Two of these, 70 mm apart, join the elbow to the wrist of a subsea manipulator. Coordinates run from the elbow pin, x toward the jaw and z toward the arm's back. The elbow block offers a 16 mm cylinder pin at (65.4, −9.2), a 10 mm dowel at (49, 29) and M8 threads at (47, 9) and (64, 21). The wrist housing ends at x = 284 and offers 10 mm dowels at (235, 86) and (235, 38), and M6 threads at x = 212 and 258, z = 38 and 86. A 25 mm washer turns on the elbow pin. Between the two, a 60 mm motor lies along z = 62 from x = 76. In an overload each carries 590 N m about the elbow pin, from a force 497 mm out. Lined bushes cut the link off from the frame's zinc. Make 24 a year.

Screws alone would slip under the overload, so pins carry it. Cylinder pin and elbow dowel are 42 mm apart and take the moment as a couple of about 12.5 kN. The dowel sits 15 mm from the rear edge, which itself stays at x = 34, well clear of the washer.

The plate is 6 mm aluminium 6061-T6, 76 mm deep. It is weakest across the elbow dowel's hole, on a 53 mm line from the rear edge to the hollow below the motor, which also clips the screw hole at z = 21. The whole couple passes there: 12,500 N × 41.5 mm / 2300 mm³ = 226 MPa, four fifths of the alloy's yield of 276 MPa. The plate holds, but with only a fifth in hand.

The outline is laser-cut. Pin and dowel holes are then machined in one set-up, because their spacing matters. At the wrist, the upper dowel has a round hole and the lower one a slot 1 mm longer than the dowel, pointing at the first. Spacing errors don't bind, yet the slot's flanks still take the bending moment. An M6 thread behind the motor holds the link's own zinc disc.

The model, in FreeCAD:

```python
"""Forearm plate, drawn flat: x and y here are the brief's x and z, and the thickness runs along z."""

import FreeCAD as App
import Part
from FreeCAD import Vector
from math import acos, atan2, cos, hypot, pi, radians, sin

SIDES = (1, -1)
LEAD = 0.5  # lead-in chamfer
M6 = (6, 1)
CLEAR = {3: 3.2, 4: 4.5, 5: 5.5, 6: 6.6, 8: 9, 10: 11}
DOWEL_SLOT = (1, 0.04)  # on a dowel's size, along and across: the second of a pair stands in a slot that points at the first
PIN_D = 16
LEVER = 66
ELBOW_LEVER_ANGLE = -8
WRIST_Z, FOREARM_T, FOREARM_D = 62, 6, 76
ELBOW_BOSS = 17
ELBOW_STEP = 34
ELBOW_FRONT = 84
ELBOW_SCREWS, ELBOW_DOWEL, FOREARM_DOWEL_D = [(47, 9), (64, 21)], (49, 29), 10  # the dowels and the rod's pin carry the plates' load; the holes are staggered in the plate's neck
FOREARM_ANODE = (60, 61)  # inside each plate, behind the motor
COVER_X = 70
HOUSING_X = 188
HOUSING_L = 96
HOUSING_SIDE_SCREWS = [(s * 24, h) for s in SIDES for h in (24, 70)]
HOUSING_DOWELS = [(s * 24, 47) for s in SIDES]


def polar(r, angle):
    return r * cos(radians(angle)), r * sin(radians(angle))


def plate_holes(d, points, thickness):
    return [Part.makeCylinder(d / 2, thickness, Vector(x, y, 0)) for x, y in points]


def on_boss(boss, angle):
    x, y, r = boss
    return Vector(x + r * cos(angle), y + r * sin(angle), 0)


def band_face(bosses):
    """The face inside a band drawn anticlockwise round bosses (x, y, radius); a negative radius is a hollow."""
    following = bosses[1:] + bosses[:1]
    outs = []
    for (x0, y0, r0), (x1, y1, r1) in zip(bosses, following):
        outs.append(atan2(y1 - y0, x1 - x0) - acos((r0 - r1) / hypot(x1 - x0, y1 - y0)))
    edges = []
    for k, boss in enumerate(bosses):
        turn = (outs[k] - outs[k - 1]) % (2 * pi)
        if boss[2] < 0:
            turn -= 2 * pi
        start, end = on_boss(boss, outs[k]), on_boss(following[k], outs[k])
        edges.append(Part.Arc(on_boss(boss, outs[k - 1]), on_boss(boss, outs[k - 1] + turn / 2), start).toShape())
        edges.append(Part.LineSegment(start, end).toShape())
    return Part.Face(Part.Wire(edges))


def dowel_slot(d, point, thickness):
    """A slot along y, through the plate."""
    x, y = point
    length, width = d + DOWEL_SLOT[0], d + DOWEL_SLOT[1]
    reach = (length - width) / 2
    return band_face([(x, y - reach, width / 2), (x, y + reach, width / 2)]).extrude(Vector(0, 0, thickness))


ELBOW_EYE = polar(LEVER, ELBOW_LEVER_ANGLE)
ELBOW_HEEL = [(ELBOW_STEP + 4, 0, 4), (*ELBOW_EYE, ELBOW_BOSS - 1)]  # the edge that clears the folded upper arm
WRIST_FRONT = HOUSING_X + HOUSING_L
FOREARM_SCREWS, WRIST_DOWELS = ([(HOUSING_X + h, WRIST_Z + z) for z, h in points] for points in (HOUSING_SIDE_SCREWS, HOUSING_DOWELS))
FOREARM_PLATE_HOLES = [*plate_holes(PIN_D, [ELBOW_EYE], FOREARM_T), *plate_holes(FOREARM_DOWEL_D, [ELBOW_DOWEL, WRIST_DOWELS[0]], FOREARM_T),
                       *plate_holes(CLEAR[8], ELBOW_SCREWS, FOREARM_T), *plate_holes(CLEAR[6], FOREARM_SCREWS, FOREARM_T), *plate_holes(M6[0], [FOREARM_ANODE], FOREARM_T)]
FOREARM_PLATE_SLOTS = [dowel_slot(FOREARM_DOWEL_D, WRIST_DOWELS[1], FOREARM_T)]  # its flanks still take the wrist's bending moment

belly, back = WRIST_Z - FOREARM_D / 2, WRIST_Z + FOREARM_D / 2
outline = band_face([*ELBOW_HEEL, (ELBOW_FRONT + 10, belly - 10, -10), (WRIST_FRONT - 3, belly + 3, 3), (WRIST_FRONT - 3, back - 3, 3), (COVER_X, back - 8, 8), (ELBOW_STEP + 8, 48, 8)])

plate = outline.extrude(Vector(0, 0, FOREARM_T)).cut(FOREARM_PLATE_HOLES + FOREARM_PLATE_SLOTS)

# lead-ins at the top of the pin's hole, the dowel holes and the slot
fits = [Vector(x, y, FOREARM_T) for x, y in (ELBOW_EYE, ELBOW_DOWEL, *WRIST_DOWELS)]
mouths = [e for e in plate.Edges
          if abs(e.CenterOfMass.z - FOREARM_T) < 0.001
          and any((e.CenterOfMass - fit).Length < FOREARM_DOWEL_D for fit in fits)]

result = plate.makeChamfer(LEAD, mouths)
Part.show(result)
```
